Sixty thousand a year of a part that closes a fan housing, carries the motor and leads 4 l/s of air up past it.

Zero is the housing's top face, on the fan's axis. The housing is 69.8 mm inside and has screw posts for 2.9 mm screws at (±29.3, ±29.3). The motor hangs from a 25.6 mm foot at +21, with M3 screws at (±8, 0) and (0, ±9.5). Its turning bell is 27.9 mm across and points down; it runs hot.

Below, an impeller with nine blades turns at 22,000 rpm, clockwise seen from above. Its 64 mm back lies at -5.4, with a 17 mm hub up to -4. Air comes round its rim with strong swirl, which should become pressure. Motor and impeller weigh about 75 g. Power leads cross along X at +6.5 on both sides and must stay 22 to 34 mm from the axis. The ceiling is at +35, but drops to +14 where y is beyond ±28.

A hot motor at 22,000 rpm needs a stiff support, so I mould this in nylon with 30% glass.

The motor hangs in a cup with 1.8 mm walls. At its narrow end the cup leaves 5 mm round the bell, about 510 mm², so the air passes at 8 m/s and cools the motor. It leaves through four windows in the 2.6 mm top, between four arms 7 mm wide that carry the foot.

Eleven curved vanes, 1.2 mm thick, run from 33.6 to 20.3 mm radius and end 1 mm above the impeller's back. They take the swirl at the rim and turn it inward. With eleven vanes to nine blades, the blades don't all pass a vane at once.

A 1.5 mm lip centres the part in the housing with 0.13 mm of play. Two short walls on the plate keep the leads between themselves and the cup.

The model, in FreeCAD:

```python
"""Fan carrier. Closes the fan housing, and leads the air up round the motor.

Z points up along the fan's axis; the housing's top face, the brief's zero, lies at z = 50 here.
"""

import FreeCAD as App
import Part
from FreeCAD import Vector
from math import cos, radians, sin, sqrt, tan

WALL = 2
DRAFT = 0.75
CLEAR_D = 3.3
EAR_D = 8
FAN_WALL_R = (34.7, 36.6)
CARRIER_Z = 50
CARRIER_SCREW = 29.3
CUP_R = 19.3
GUIDE_VANES = 11
VANE_LINE = [(33.6, 42), (27, 14), (20.3, 4)]  # radius, angle: they take the swirl at the rim and turn it into pressure on the way in
VANE_Z = 45.6
BLADE_T = 1.2
IMPELLER_HUB_Z = (41, 46)
FAN_MOTOR_H = 25
FAN_FOOT = (25.6, 3.5)
FAN_SCREWS = [(8, 0), (-8, 0), (0, 9.5), (0, -9.5)]  # M3
CARRIER_TOP = 2.6
LEAD_GUIDE = (6, 34.2, 59)  # length, inner face, top
Z_AXIS = Vector(0, 0, 1)


def slope(angle):
    return tan(radians(angle))


def polar(r, angle):
    return r * cos(radians(angle)), r * sin(radians(angle))


def pegs(places, d, z0, z1, draft=DRAFT):
    """Round posts, or the pins of holes: d across at z0, narrowing toward z1."""
    h = z1 - z0
    points = [Vector(x, y, z0) for x, y in places]
    return [Part.makeCone(d / 2, d / 2 - h * slope(draft), h, p) if draft else Part.makeCylinder(d / 2, h, p) for p in points]


def block(x, y, z0, z1, draft=DRAFT):
    """A rib over the spans x and y at z0, narrowing toward z1."""
    sections = []
    for z, less in ((z0, 0), (z1, abs(z1 - z0) * slope(draft))):
        xa, xb = x[0] + less, x[1] - less
        ya, yb = y[0] + less, y[1] - less
        sections.append(Part.makePolygon([Vector(xa, ya, z), Vector(xb, ya, z), Vector(xb, yb, z), Vector(xa, yb, z), Vector(xa, ya, z)]))
    return Part.makeLoft(sections, True, True)


def turned(profile):
    """A solid of revolution about the Z axis, from (radius, height) points."""
    points = [Vector(r, 0, z) for r, z in profile]
    return Part.Face(Part.makePolygon(points + points[:1])).revolve(Vector(0, 0, 0), Z_AXIS, 360)


def both_ends(shape):
    return [shape, shape.rotated(Vector(0, 0, 0), Z_AXIS, 180)]


def corners(x, y):
    return [(x, y), (-x, y), (-x, -y), (x, -y)]


FAN_MOTOR_Z = IMPELLER_HUB_Z[1] + FAN_MOTOR_H


def arc_slot(line, half, z):
    """The outline of a round-ended slot along the arc through three (radius, angle) points."""
    start, middle, end = [Vector(*polar(*p), z) for p in line]
    centre = Part.Arc(start, middle, end).toShape().Curve.Center

    def across(p):
        return (p - centre).normalize() * half

    def tip(p):
        u = across(p)
        t = Vector(-u.y, u.x, 0)
        return p - t if t.dot(middle - p) > 0 else p + t

    a, m, b = across(start), across(middle), across(end)
    return Part.Wire([
        Part.Arc(start + a, middle + m, end + b).toShape(),
        Part.Arc(end + b, tip(end), end - b).toShape(),
        Part.Arc(end - b, middle - m, start - a).toShape(),
        Part.Arc(start - a, tip(start), start + a).toShape(),
    ])


def vanes(line, count, thickness, z0, z1, draft):
    """A ring of curved blades through (radius, angle) points."""
    half = thickness / 2
    one = Part.makeLoft([arc_slot(line, half, z0), arc_slot(line, half - (z1 - z0) * slope(draft), z1)], True, True)
    return [one.rotated(Vector(0, 0, 0), Z_AXIS, k * 360 / count) for k in range(count)]


axis, top = [(0, 0)], FAN_MOTOR_Z + CARRIER_TOP
lip, (length, y, z) = FAN_WALL_R[0] + 0.05, LEAD_GUIDE

# Flange with its four screw ears
ear_r, ear_w = CARRIER_SCREW * sqrt(2), EAR_D - 1
ear = Part.makeBox(8, ear_w, WALL, Vector(ear_r - 8, -ear_w / 2, CARRIER_Z))
ear = ear.fuse(Part.makeCylinder(ear_w / 2, WALL, Vector(ear_r, 0, CARRIER_Z)))
ears = [ear.rotated(Vector(0, 0, 0), Z_AXIS, 45 + 90 * k) for k in range(4)]
carrier = Part.makeCylinder(FAN_WALL_R[1] - 0.2, WALL, Vector(0, 0, CARRIER_Z)).multiFuse(ears)
carrier = carrier.cut(pegs(corners(CARRIER_SCREW, CARRIER_SCREW), CLEAR_D, CARRIER_Z, CARRIER_Z + WALL, 0)).removeSplitter()

# Cup, lip, vanes and lead guides
added = pegs(axis, 2 * CUP_R + 3.6, CARRIER_Z, top, 1)
added.append(turned([(lip - 1.3, CARRIER_Z), (lip, CARRIER_Z), (lip, CARRIER_Z - 1), (lip - 0.4, CARRIER_Z - 1.5), (lip - 1.3, CARRIER_Z - 1.5)]))
added += vanes(VANE_LINE, GUIDE_VANES, BLADE_T, VANE_Z, CARRIER_Z, -0.6)
added += both_ends(block((-length / 2, length / 2), (y, y + 1.4), CARRIER_Z + WALL, z))  # the leads run between these and the cup
carrier = carrier.multiFuse(added).removeSplitter()
carrier = carrier.cut(pegs(axis, 2 * CUP_R, CARRIER_Z, FAN_MOTOR_Z, 1)[0])

# Air openings round the motor's foot, its boss and its screws
base = Vector(0, 0, FAN_MOTOR_Z)
openings = Part.makeCylinder(CUP_R - 1, CARRIER_TOP, base).cut(Part.makeCylinder(FAN_FOOT[0] / 2, CARRIER_TOP, base))
openings = openings.cut([
    Part.makeBox(2 * CUP_R, 7, CARRIER_TOP, Vector(-CUP_R, -3.5, FAN_MOTOR_Z)),
    Part.makeBox(7, 2 * CUP_R, CARRIER_TOP, Vector(-3.5, -CUP_R, FAN_MOTOR_Z)),
])
holes = []
for opening in openings.Solids:
    upright = [e for e in opening.Edges if e.BoundBox.ZLength > CARRIER_TOP / 2]
    holes.append(opening.makeFillet(1.5, upright))
holes += pegs(axis, 7, FAN_MOTOR_Z, top, 0)
holes += pegs(FAN_SCREWS, 3.4, FAN_MOTOR_Z, top, 0)
carrier = carrier.cut(holes).removeSplitter()

result = carrier
Part.show(result)
```
